Cooling air enters an electronics pod through its sloping nose, behind a slotted grille. Keep dust and mud out of that air, at 120 m³/h at most.

The gap between nose and grille is 4.5 mm. The pod's side walls close it at both sides and stand 256 mm apart. The grille is 260 mm wide and 139 mm high, and its slots add up to about 5,700 mm², of which some 1,800 mm² lie in front of the lamps. Sizes count from its lower edge and centreline, in mm. The nose has five air openings: two from −80 to 80, at heights 22 to 42 and 103 to 122; three at heights 50 to 95, from −86 to −64, −10 to 11 and 65 to 87. Two lamps with 48 mm rims sit at (−37, 68) and (38, 77). Four spacers of 12 mm diameter stand at 105 either side, heights 19 and 129.

It will clog, so it must be cheap to replace. The other pod's nose is a mirror image. 1,000 a year.

The openings add up to about 9,200 mm², so the air passes them at no more than 0.033 / 0.0092 = 3.6 m/s. The grille's slots are tighter: only 5,700 − 1,800 = 3,900 mm² of them face the foam, and through these the air reaches it at an average of up to 0.033 / 0.0039 = 8.5 m/s. A sheet of filter foam over the whole nose suits that, and it is cut in one stroke on a steel-rule die.

It is 4 mm thick, which fills the gap but for 0.5 mm. It measures 256 × 137 mm, which just fills the width between the side walls, and stays 2 mm inside the grille's sides and lower edge, so that no foam shows.

The lamp holes are the delicate part. At 49 mm they just pass the 48 mm rims and still keep at least 1.5 mm away from every air opening. A loose sheet could lift by the spare 0.5 mm and let air in behind it, so it is glued down all round each opening, with a removable glue put on the nose's metal. The incoming air presses the sheet on, so a light hold is enough, and a clogged sheet peels off again. All the air then has to go through foam. Four 14 mm holes clear the spacers. The sheet has no front or back, so it is turned over for the mirrored nose.

The part in FreeCAD (millimetres):

```python
"""Nose filter."""

import FreeCAD as App
import Part
from FreeCAD import Vector

PLATE = 2
FOAM_HOLE = 14
POD_HALF = 130
FLAP = 4
GRILLE_SPOTS = [(x, v) for x in (-105, 105) for v in (19, 129)]
GRILLE_HEIGHT = 139
LAMPS, LAMP_D = [(-37, 68), (38, 77)], 40


def discs(d, spots):
    return [Part.makeCylinder(d / 2, 2 * FLAP, Vector(x, y, -FLAP)) for x, y in spots]


panel = Part.makeBox(2 * (POD_HALF - PLATE), GRILLE_HEIGHT - 2, FLAP,
                     Vector(PLATE - POD_HALF, 2, -FLAP / 2))
result = panel.cut(discs(LAMP_D + 9, LAMPS) + discs(FOAM_HOLE, GRILLE_SPOTS))

Part.show(result)
```
